A servomotor's rotor needs metal at both ends of its core that can be drilled away for balance.

- Shaft: 20 mm seat; the part is glued on against the core's end face.
- Core and magnets: the iron is 30.6 mm across, and ten magnets reach from there to 36.6 mm. Their flux must not be short-circuited at the ends.
- Still parts around it leave a 38.6 mm bore.
- Up to 3 mm of length at each end.
- The shaft's keyway, at 0 degrees, leaves the rotor about 5 g mm light on that side. The two parts should cancel this before fine balancing starts.
- 6,000 rpm, balance grade G2.5.
- Two per motor, 2,000 a year.

The part overlaps the magnets' end faces, so steel would lead their flux across. Brass C360 doesn't, and it is heavy and drills cleanly. It is turned from bar, parted off and faced to length.

At 35 mm across, the ring covers most of each magnet's end and stays inside the magnets' own 36.6 mm, so it can't be the first thing to touch the stator. The bore is 20.06 mm, which leaves a film of glue on the shaft. It is 2.5 mm thick.

One 3.3 mm hole goes through at 14 mm radius, opposite the keyway. It removes 8.55 × 2.5 = 21 mm³, or 0.18 g, which gives 0.18 × 14 = 2.5 g mm. The two rings together cancel the keyway's 5 g mm. The rest of the ring is left whole for the balancing machine's own drillings.

The model, in CadQuery:

```python
"""Balancing ring."""

import cadquery as cq

edge = 0.3
glue_gap = 0.06
core_seat_d = 20
balance_d = 35
balance_t = 2.5
balance_hole_d, balance_hole_r = 3.3, 14

result = (
    cq.Workplane("XY")
    .circle(balance_d / 2)
    .circle((core_seat_d + glue_gap) / 2)
    .extrude(balance_t)
    .edges("%CIRCLE")
    .chamfer(edge)
    .faces(">Z")
    .workplane(origin=(0, 0, 0))
    .pushPoints([(-balance_hole_r, 0)])
    .hole(balance_hole_d)
)
```
